Black front for a robot's face, framing a touch display. It drops into a recess in a white plastic head, where double-sided tape on the ledge holds it.

Measure from the centre of the face, x across and z up. The head's rim follows |x/150|^2.65 + |z/151.5|^2.65 = 1; the recess is that curve drawn in by 11 mm, and 3.5 mm deep to its ledge. The display's lit area is 217 × 136, centred. Its touch glass, 235 × 150, lies 1.4 mm behind the ledge on a foam gasket, and guests must be able to touch it. A camera barrel, 14 mm in diameter, comes through at z = 127. Four microphones listen at x = ±18 and ±54, z = 97. Styling wants four matching pinholes at the camera's height.

Fingerprints are wiped off all day. 300 a year.

Guests see this part from half a metre away, so it needs gloss and clean edges. Black acrylic gives both, and a laser leaves its edges polished. It also leaves them under tension, and a cleaner with alcohol would soon craze and crack them, first at the window's corners. So each panel must be annealed after cutting, two hours at 80 °C and then cooled slowly, and wiped only with mild soapy water. At 300 a year no tool is needed for a flat piece.

I use 3 mm sheet. In the 3.5 mm recess it sits half a millimetre, less the tape's thickness, below the white rim, which protects its edge. The outline is the rim curve drawn in by 11.4 mm, so a 0.4 mm gap runs all round; the part comes out at about 277 × 280.

The display shows through an open window of 219 × 138, with 1 mm to spare round the lit area, so fingers reach the glass itself. The panel still overlaps the glass by 8 mm at the sides and 6 above and below, where the gasket presses.

The camera hole is 14.5, leaving almost 6 mm of acrylic above it. The microphone ports and the pinholes beside the camera are all 2.2 mm.

The model, in FreeCAD:

```python
"""Face panel, drawn flat: y here is the brief's z. Its back lies on z = 0, its front faces +z."""

import math
import FreeCAD as App
import Part
from FreeCAD import Vector

HEAD_RIM = (150, 151.5, 2.65)
RIM_W = 11
FACE_T = 3
SCREEN = (217, 136)
SCREEN_MARGIN = 1
CAMERA_Z = 127
CAMERA_D = 14
MIC_Z = 97
MIC_PITCH = 36
MIC_D = 2


def sin(degrees):
    return math.sin(math.radians(degrees))


def cos(degrees):
    return math.cos(math.radians(degrees))


def squircle(shape, angle):
    half_width, half_height, fullness = shape
    return (abs(cos(angle) / half_width) ** fullness + abs(sin(angle) / half_height) ** fullness) ** (-1 / fullness)


def section(radius):
    """A section of the head, laid flat; radius is a function of the angle."""
    points = [Vector(radius(a) * cos(a), radius(a) * sin(a), 0) for a in range(-90, 270, 10)]
    curve = Part.BSplineCurve()
    curve.interpolate(points, PeriodicFlag=True, Parameters=[float(k) for k in range(37)])
    return Part.Face(Part.Wire([curve.toShape()]))


def rim_slice(inset):
    return section(lambda a: squircle(HEAD_RIM, a) - inset)


MIC_X = [MIC_PITCH * (k - 1.5) for k in range(4)]


def face_openings(window, radius):
    """Screen, camera, the pinholes beside it, and the row of microphone ports under it."""
    width, height = window
    screen = Part.makeBox(width, height, FACE_T, Vector(-width / 2, -height / 2, 0))
    corners = [e for e in screen.Edges if abs(e.CenterOfMass.z - FACE_T / 2) < 1e-6]
    openings = [screen.makeFillet(radius, corners)]
    openings.append(Part.makeCylinder(CAMERA_D / 2 + 0.25, FACE_T, Vector(0, CAMERA_Z, 0)))
    for x in MIC_X:
        for z in (MIC_Z, CAMERA_Z):
            openings.append(Part.makeCylinder(MIC_D / 2 + 0.1, FACE_T, Vector(x, z, 0)))
    return openings


face = rim_slice(RIM_W + 0.4).extrude(Vector(0, 0, FACE_T))
face = face.cut(face_openings([size + 2 * SCREEN_MARGIN for size in SCREEN], 0.8))

result = face
Part.show(result)
```
